- Stops dust (IP50) where two plug sockets pass one opening in the rear cover of a robot joint. Places x, y from the joint's axis.
- Opening: 15.6 × 13.2, corners R1.6, centre (0, −20.1), in a flat floor. The gasket lies on the floor's inner side.
- Sockets: each 14.6 × 5.4, centres (0, −16.7) and (0, −23.5). Corners at −x are chamfered 1.4; those at +x are R0.8. They slide through when the cover is fitted.
- Room on the floor: outside a Ø25 collar and inside a Ø57 wall, both round the axis.
- No load but the sockets' sliding and plugs being pushed in and pulled out.
- Dry indoor air, 1,500 pieces a year.

The gap round the sockets is 0.5 mm, and dust must not pass it. A soft sheet that grips both sockets closes it: self-adhesive silicone, 0.5 mm thick. Outline and windows are cut in one stroke of a steel-rule die, so they keep their places to each other.

Each window follows its socket's keyed outline but is 0.15 mm smaller all round, 14.3 by 5.1 mm. The sheet stretches over the socket and stays tight. A strip 1.7 mm wide remains between the windows.

Outside, the gasket overlaps the opening by 0.9 mm for the adhesive and measures 17.4 by 15 mm. More would not fit: its edge lies 0.1 mm from the collar, and its R2.5 corners about 0.15 mm from the round wall. So it must be placed with care, against the opening's edges.

The model, in CadQuery:

```python
"""Port gasket. Lies on the cover's floor and hugs both sockets, so that dust can't pass them."""

import cadquery as cq

PORT_PLAY, PORT_R, GASKET_T, GASKET_LAND, GASKET_GRIP = 0.5, 1.6, 0.5, 0.9, 0.15
BUS_SOCKET_SIZE, BUS_SOCKET_Y = (14.6, 5.4, 10), (-16.7, -23.5)  # XT30 (2+2), in and out
SHROUD_KEY, SHROUD_R = 1.4, 0.8
BUS_PORT = (0, sum(BUS_SOCKET_Y) / 2), (BUS_SOCKET_SIZE[0] + 2 * PORT_PLAY, BUS_SOCKET_SIZE[1] + BUS_SOCKET_Y[0] - BUS_SOCKET_Y[1] + 2 * PORT_PLAY)  # centre, size


def cover_port(centre, size, height, land=0):
    return (
        cq.Workplane("XY")
        .center(*centre)
        .rect(size[0] + 2 * land, size[1] + 2 * land)
        .extrude(height)
        .edges("|Z")
        .fillet(PORT_R + land)
    )


def shroud(inset, height):
    """The outline of a bus socket, keyed by its chamfered end."""
    return (
        cq.Workplane("XY")
        .rect(BUS_SOCKET_SIZE[0] - 2 * inset, BUS_SOCKET_SIZE[1] - 2 * inset)
        .extrude(height)
        .edges("|Z and <X")
        .chamfer(SHROUD_KEY - inset / 2)
        .edges("|Z and >X")
        .fillet(SHROUD_R - inset)
    )


gasket = cover_port(*BUS_PORT, GASKET_T, GASKET_LAND)
for y in BUS_SOCKET_Y:
    gasket = gasket.cut(shroud(GASKET_GRIP, GASKET_T).translate((0, y, 0)))

result = gasket
```
